To suit the loads it drives, a servo rotor needs a further 0.3 kg cm² of inertia on its shaft. The seat is 19.02 mm across and 18 mm long, between a shoulder in front and a circlip behind, 1.2 mm thick in a groove 1.3 mm wide. A 6 mm wide key, 14 mm long, reaches 12 mm from the axis. The finished rotor is pushed, rear end first, through a 43 mm bore lined with magnetic steel. Open slots leave the shaft, with a half key in its output end, about 14 g mm light on the key's side, and the added mass should offset most of that before final balancing. Peak acceleration is 49,000 rad/s² and top speed 5000 rpm; 20,000 rotors are built yearly.

Inertia grows with the fourth power of radius, so I go close to the 43 mm bore: 40.6 mm, which leaves 1.2 mm a side. In steel, 18 mm long, that gives about 0.32 kg cm². At peak acceleration it asks for 0.000032 × 49,000 = 1.6 N m, which the key can take alone.

The section is constant apart from one rim, which suits pressing and sintering: keyway and balancing hole come with the pressing, and only the bore is cut afterwards, to 19.00 mm for a press fit. The length stays as pressed, which scatters by 0.1 mm or more, and the circlip has only 1.3 − 1.2 = 0.1 mm of play. At a bare 18 mm some discs would keep it out of its groove, so the length has limits of +0/−0.2 mm. The shortest disc, less its keyway, hole and chamfer, still gives 0.31 kg cm². The hole, 3.8 mm across and 15 mm from the axis, lies opposite the key. It removes about 1.4 g, or 21.4 g mm, on the heavy side. It has more than the shaft to offset: the disc's keyway takes 24.5 g mm from the light side, and the key, which is shorter and lower, puts back only 16.7. So the disc offsets 21.4 − 7.8 = 13.6 g mm of the shaft's 14. A 3 mm hole would remove 13.4 g mm, and leave the disc offsetting only 5.6, less than half.

A chamfer of 1 × 0.8 mm on the rear rim leads the disc through the bore; it ends in a small land, so that the punch has no feather edge. The front of the bore is countersunk, since that end goes onto the shaft first.

The model, in FreeCAD:

```python
"""Inertia disc."""

import FreeCAD as App
import Part
from FreeCAD import Vector

LEAD_IN = 0.5
BALANCE_D = 40.6
DISC_D = BALANCE_D
DISC_L = 18  # limits +0/-0.2, so that the circlip behind always finds its groove
DISC_BORE = 19
POISE_D, POISE_AT = 3.8, (0, -15)  # the balancing hole, opposite the keyway: its diameter, and its place from the axis; it offsets the disc's keyway as well as the shaft's slots
KEY_W = 6
DISC_KEY_TOP = 12.3


def section(corners):
    """Half a section (radius, z), to be revolved about z."""
    points = [Vector(r, 0, z) for r, z in corners]
    return Part.Face(Part.makePolygon(points + points[:1]))


def inertia_blank(bore):
    # The chamfer leads into the stator's bore, and ends in a land for the punch
    disc = section([
        (bore / 2 + LEAD_IN, 0),
        (DISC_D / 2, 0),
        (DISC_D / 2, DISC_L - 0.8),
        (DISC_D / 2 - 0.3, DISC_L - 0.8),
        (DISC_D / 2 - 1.3, DISC_L),
        (bore / 2, DISC_L),
        (bore / 2, LEAD_IN),
    ]).revolve(Vector(0, 0, 0), Vector(0, 0, 1), 360)

    keyway = Part.makeBox(KEY_W + 0.06, DISC_KEY_TOP, DISC_L, Vector(-KEY_W / 2 - 0.03, 0, 0))
    corners = [e for e in keyway.Edges
               if abs(e.CenterOfMass.y - DISC_KEY_TOP) < 1e-4 and abs(e.CenterOfMass.z - DISC_L / 2) < 1e-4]
    keyway = keyway.makeFillet(0.25, corners)

    poise = Part.makeCylinder(POISE_D / 2, DISC_L, Vector(*POISE_AT, 0))
    return disc.cut(keyway).cut(poise)


result = inertia_blank(DISC_BORE)
Part.show(result)
```
